- A free-running wheel that supports and guides a plastic track on a small greenhouse robot.
- Datum: axle centre and the track's middle plane.
- The track's inner face runs 20 mm from the axle centre.
- Guide horns on the track stand 6 mm high on both sides of the wheel, with 13 mm between them.
- The wheel turns on a sealed ball bearing, 5 × 16 × 5 mm, which must sit on the middle plane. Spacers on the axle touch only its inner ring: 10 mm in diameter on the robot's side, chamfered to 8 mm at the bearing, and 8 mm on the outer side.
- Load: up to 30 N radially, and side push from the horns when the robot turns.
- Speed: about 120 rpm.
- Wet soil is carried round by the track; air up to 40 °C.
- 50 a year.

Running in wet soil against a plastic track calls for a material that does not rust and slides well on the horns. I turn the wheel from acetal bar; fifty a year do not pay for a mould.

It is 40 mm in diameter and 12 mm wide, which leaves 0.5 mm to the horns on each side. Tread and bearing seat are turned in one chucking, so they run true to each other.

The seat is 15.94 mm for the 16 mm bearing, a light press fit. It is 8.5 mm deep, which puts the 5 mm bearing in the middle of the width. Acetal loosens its grip when warm, so a groove of 16.8 × 1.1 mm takes a circlip that holds the bearing against side push. The 13 mm bore behind the shoulder clears the spacer.

Eight 6 mm holes on a 14 mm radius lighten the web and leave about 3 mm of material to seat and tread.

The model, in CadQuery:

```python
"""Wheel. The axle is the z axis; z = 0 is the face toward the robot, and the track's middle plane is z = 6."""

import cadquery as cq

WHEEL_D, WHEEL_W, WHEEL_CHAMFER = 40, 12, 0.5
WHEEL_HOLE, WHEEL_HOLE_R, WHEEL_HOLE_COUNT = 6, 14, 8
WHEEL_BEARING = (5, 16, 5)  # 625-2RS, sealed against wet soil
WHEEL_SEAT_D, WHEEL_SEAT_DEPTH, WHEEL_SHOULDER_D = 15.94, (WHEEL_W + WHEEL_BEARING[2]) / 2, 13
CLIP_GROOVE, CLIP_SLOT = 16.8, 1.1  # circlip DIN 472 16 x 1: it keeps the wheel on its bearing when the acetal is warm

clip_groove = (
    cq.Workplane("XY", origin=(0, 0, WHEEL_W - WHEEL_SEAT_DEPTH + WHEEL_BEARING[2]))
    .circle(CLIP_GROOVE / 2)
    .extrude(CLIP_SLOT)
)

wheel = (
    cq.Workplane("XY")
    .circle(WHEEL_D / 2)
    .extrude(WHEEL_W)
    .edges("%CIRCLE")
    .chamfer(WHEEL_CHAMFER)
    .faces(">Z")
    .workplane()
    .cboreHole(WHEEL_SHOULDER_D, WHEEL_SEAT_D, WHEEL_SEAT_DEPTH)
    .faces(">Z")
    .edges(cq.selectors.RadiusNthSelector(0))
    .chamfer(WHEEL_CHAMFER)
    .cut(clip_groove)
    .faces(">Z")
    .workplane()
    .polarArray(WHEEL_HOLE_R, 0, 360, WHEEL_HOLE_COUNT)
    .hole(WHEEL_HOLE)
)

result = wheel
```
